A toy quadcopter holds its height by a pressure chip, and gusts from its propellers must not reach the chip's port as sudden jumps; 0.3 m of height is only 3.6 Pa. The chip is 2.0 × 2.5 mm in plan, with the port in its lid, and a second circuit board lies 1.75 mm above that lid. This part covers the port but lets slow changes of pressure through, stays on through knocks, and is placed by hand. 200,000 a year.

Open-cell foam lets air seep through, so it passes slow changes and damps quick ones. Closed-cell foam would seal the port. The piece is 4.0 mm square, which overhangs the chip by at least 0.75 mm on every side, so a slightly crooked placement still covers the port. At 1.0 mm thick it leaves 0.75 mm under the board above and is never squashed, which would close its cells. It is die cut from sheet with rounded corners. The sheet carries one stripe of adhesive, placed to miss the port.

CAD program (OpenSCAD, mm):

```openscad
// Barometer foam.

$fn = 96;

FOAM_W = 4.0;
FOAM_T = 1.0;
width = FOAM_W;
length = FOAM_W;
thickness = FOAM_T;
corner_r = 1.0;

linear_extrude(height = thickness)
    offset(r = corner_r)
        square([width - 2 * corner_r, length - 2 * corner_r], center = true);
```
